Grip cover for one face of a pocket corkscrew's steel handle. The hand lifts on it with about 110 N, and it gets wet with wine and water.

Positions in mm from the lever rivet, x toward the nose, y toward the back:
- It lies flat on a steel plate and follows its edges: y 0.3 to 9.7 at x = −72, and −4.3 to 7.7 at x = −90. The plate's tail ends at x = −115.5.
- Two 3 mm pins pass through it at (−49.3, 8.3) and (−97.7, −0.6).
- Three rivet heads, 3 mm across and 0.5 high, stand on the plate at (−54.5, 9.7), (−104.6, −6) and (−109.2, −6.3).
- The folded levers' walls come alongside the plate as far as (−38, 0.7). The cover must stay clear of them.
- No more than 6 mm may be added to the plate.
- 100,000 a year.

Wet hands and a volume that pays for a mould point to black phenolic: it doesn't swell like wood, and it comes out of the tool in its final shape. The back is flat, which suits both the plate and the mould's parting face.

It is 3.9 mm thick over most of its length, with a gently crowned face and steep sides, and thins to 1.7 mm over the last 10 mm at the tail. The front end follows an arc of 27.2 mm radius about (−57.6, 24). That passes about 3 mm from the corner of the folded levers, and the arc's wall leans back so that it draws from the mould. Its top edge is rounded by 3.5 mm for the hand.

The pin holes are 3.1 mm. Over each rivet head there is a pocket 3.3 mm across and 0.7 deep, so the heads never hold the cover off the plate. All of these are cored in the mould.

The part in CadQuery (millimetres):

```python
"""Upper scale."""

import math
import cadquery as cq

FRONT_PIN_AT = (-49.3, 8.3)
KNIFE_AT = (-97.7, -0.6)
HANDLE = [(0.6, -4.7, 1.3), (7.6, 0.4, 4), (1.5, 7.3, 14), (-8, 11.5, 48), (-35, 15.1, 140), (-56, 13.6, 60), (-76, 8.7, 70),
          (-96.3, 7.3, 6), (-108, -1, 45), (-116.8, -9.7, 0.8), (-96.8, -8.5, 8), (-86.5, -2.2, 25), (-72, 0.7, 55),
          (-46, -0.7, 25), (-34.5, 0.9, 16), (-21.8, -5.8, 5), (-8.3, 1.4, 9.5)]
PIN_D, PLAY = 3, 0.1
PIN_HOLE = PIN_D + PLAY
SPRING_RIVET_AT, TAIL_RIVETS_AT = (-54.5, 9.7), [(-104.6, -6), (-109.2, -6.3)]
LINER_RIVETS_AT, HEAD_D, HEAD_H = [SPRING_RIVET_AT, *TAIL_RIVETS_AT], 3, 0.5
SCALE_T = 3.9
POCKET_D, POCKET_H = HEAD_D + 0.3, HEAD_H + 0.2  # over the rivets' heads
SCALE_TAIL = [(-115.4, 1.7), (-114.8, 2.2), (-113.6, 2.8), (-112, 3.2), (-110, 3.5), (-107.5, 3.7)]  # (x, thickness)
SCALE_ROWS = SCALE_TAIL + [(x, SCALE_T) for x in (*range(-105, -88, 3), *range(-86, -29, 4))]
CROWN = [(0, 0), (0.005, 0.9), (0.03, 0.98), (0.08, 1.04)]  # Bezier poles of half a section, as parts of width and thickness
FRONT_AT, FRONT_R, FRONT_ROUND = (-57.6, 24), 27.2, 3.5  # the arc of the front end, and the radius on its edge


def profile(corners):
    points = [cq.Vector(x, y, 0) for x, y, _ in corners]
    face = cq.Face.makeFromWires(cq.Wire.makePolygon(points, close=True))
    for x, y, radius in corners:
        if radius:
            corner = min(face.Vertices(), key=lambda v: math.dist((v.X, v.Y), (x, y)))
            face = face.fillet2D(radius, [corner])
    return face


def make_upper_scale():
    handle = profile(HANDLE)
    poles = CROWN + [(1 - across, up) for across, up in CROWN[::-1]]
    sections = []
    for x, thickness in SCALE_ROWS:
        line = cq.Edge.makeLine(cq.Vector(x, -20, 0), cq.Vector(x, 20, 0))
        y0, y1 = sorted(v.Y for v in line.intersect(handle).Vertices())
        section = (
            cq.Workplane("YZ", origin=(x, 0, 0))
            .bezier([(y0 + across * (y1 - y0), up * thickness) for across, up in poles])
            .close()
        )
        sections.append(section.val())
    body = cq.Workplane(obj=cq.Solid.makeLoft(sections))

    front = profile([(FRONT_R + 0.1, -1, 0), (FRONT_R + 15, -1, 0), (FRONT_R + 15, SCALE_T + 1, 0), (FRONT_R - 9, SCALE_T + 1, 0),
                     (FRONT_R - 0.6, SCALE_T - 0.7, FRONT_ROUND)])
    front_cut = (
        cq.Workplane("XZ", origin=(*FRONT_AT, 0))
        .placeSketch(cq.Sketch().face(front))
        .revolve(75, (0, 0, 0), (0, -1, 0))
    )
    pin_holes = (
        cq.Workplane("XY")
        .pushPoints([FRONT_PIN_AT, KNIFE_AT])
        .circle(PIN_HOLE / 2)
        .extrude(2 * SCALE_T, both=True)
    )
    pockets = (
        cq.Workplane("XY")
        .pushPoints(LINER_RIVETS_AT)
        .circle(POCKET_D / 2)
        .extrude(POCKET_H, both=True)
    )
    return body.cut(front_cut).cut(pin_holes).cut(pockets)


result = make_upper_scale()
```
